A hose pump moves ballast water in a small submarine. This rotor carries its three rollers round the track. Heights run from the pump's mounting face.
- Motor shaft: 6 mm, with a flat 2.5 mm from the axis between 4 and 16 mm.
- Pocket for the rotor: 31 mm across, from 4 to 11 mm. The hose lies above it.
- Rollers: 12 mm across, 10 long, on 4 mm pins of 16 mm.
- Track: 38 mm bore. The silicone hose, 4 x 7, is to be pinched to 2.5 mm.
- A hex key reaches in through a 3.5 mm hole at 8 mm.
- 0.2 N m, briefly 0.4; 220 rpm both ways.
- If it slips on the shaft, the boat cannot surface.
- One a year.

The rotor must hold three pressed pins and a screw thread that never lets go. Brass machines cleanly for both and is turned from bar, then drilled.

Track and pinch settle the pins' circle: (38 - 12)/2 - 2.5 = 10.5 mm radius. The holes are 3.97 mm, 0.03 under the pins, and the 6 mm thickness leaves 10 mm of pin for the roller. If one roller took the peak torque alone, its pin would see 0.4/0.0105 = 38 N.

The disc is 30 mm across, 0.5 mm clear of its pocket all round, and leaves 2.5 mm outside each pin. Set from 5 to 11 mm, it ends level with the pocket's edge.

An M3 set screw runs radially at half thickness, in line with the key's hole and midway between two pins. It bears on the shaft's flat, so the drive does not rely on friction as long as the screw stays put. The flat is only 3 - 2.5 = 0.5 mm deep, which is one turn of the screw, and the pump runs both ways: the screw must be fitted with thread lock.

The model, in CadQuery:

```python
"""Pump rotor. z = 0 is its underside, 5 mm above the pump's mounting face."""

import cadquery as cq

PRESS = 0.03  # interference of the roller pins
LEAD_IN = 0.5  # chamfer on the rim's edges
HOSE_PINCH = 2.5
TRACK_D = 38
ROTOR_D = 30
ROTOR_T = 6
ROLLER_D = 12
ROLLERS = 3
PIN_D = 4
ROLLER_R = (TRACK_D - ROLLER_D) / 2 - HOSE_PINCH
GEAR_SHAFT_D = 6

rotor = (
    cq.Workplane("XY")
    .circle(ROTOR_D / 2)
    .extrude(ROTOR_T)
    .edges("%CIRCLE")
    .chamfer(LEAD_IN)
    .faces(">Z")
    .workplane()
    .hole(GEAR_SHAFT_D + 0.03)
    .faces("<Z")
    .edges(cq.selectors.RadiusNthSelector(0))
    .chamfer(0.3)
    .faces(">Z")
    .workplane()
    .polarArray(ROLLER_R, 60, 360, ROLLERS)
    .hole(PIN_D - PRESS)
    .cut(cq.Workplane("YZ", origin=(0, 0, ROTOR_T / 2)).circle(3 / 2).extrude(ROTOR_D))
)

result = rotor
```
